Battery gas must leave a sealed flashlight, and water must not come in. The valve should open between 7 and 21 kPa from inside, and stay shut under 10 kPa of water from outside.

It sits on a smooth flat seat; take that as zero, outward positive. The wall under the seat is 2.16 mm thick, with a central hole of 1.5 mm and two 1 mm ports centred 1.75 mm from the axis. Outside, the valve stands in a bore of 3.5 mm radius, and a cap with a 1.8 mm hole covers this at 6.3 mm. Inside, no more than 1.3 mm may project beyond the wall, as the battery carrier slides past and has 0.5 mm of play toward it.

It is fitted by hand from outside and has to stay in without other parts. It may stand unused for years. 10,000 a year.

A spring and ball would need several tiny parts. One silicone umbrella does the job: gas lifts its rim, while water presses it down.

The rim's radius is 3 mm. Its lip touches outside 2.7 mm, so it clears the ports, which end at 2.25 mm. The rim thins toward its edge, to lift at low pressure.

A stem of 1.5 mm fills the central hole and ends in a barb of 2.2 mm diameter, with a tapered tip for pulling or pushing it through. The stem is 0.2 mm shorter than the wall and the lip hangs 0.2 mm below the seat plane, so fitting bends the rim by 0.4 mm. That preload should open at about 15 kPa, to be tested. Once fitted, the tip projects 1.4 mm inside. That is 0.1 mm too much: a carrier pushed to this side brushes it. The tapered tip must be made 0.2 mm shorter, to project 1.2 mm.

It is compression moulded at 60 Shore A, and parted outside the sealing lip to keep flash off it.

CAD program (FreeCAD, mm):

```python
"""Vent valve. An umbrella valve, drawn free: its barb hooks behind the wall and bends the rim 0.4 on its seat. It opens at about 15 kPa; water shuts it harder"""

from math import radians, tan
import FreeCAD as App
import Part
from FreeCAD import Vector

TUBE_R = 14
TUBE_Z = 7.1
CORE_DRAFT = 0.6
VENT_Z = 99
VENT_FLOOR = 15.2
VALVE_R = 3
VALVE_STEM = 1.5


def slope(degrees):
    return tan(radians(degrees))


def tube_r(z):
    return TUBE_R - (z - TUBE_Z) * slope(CORE_DRAFT)


stem, barb = VALVE_STEM / 2, tube_r(VENT_Z) - VENT_FLOOR + 0.2
points = [
    (0, barb - 1.4), (stem - 0.2, barb - 1.4), (stem + 0.35, barb - 0.3), (stem + 0.35, barb), (stem, barb), (stem, 0.7), (VALVE_R - 0.9, 0.4),
    (VALVE_R - 0.3, -0.2), (VALVE_R, -0.2), (VALVE_R, 0.3), (VALVE_R - 0.7, 1.1), (stem, 1.5), (0, 1.5),
]
profile = Part.makePolygon([Vector(x, 0, z) for x, z in points + points[:1]])
valve = Part.Face(profile).revolve(Vector(0, 0, 0), Vector(0, 0, 1), 360)

result = valve
Part.show(result)
```
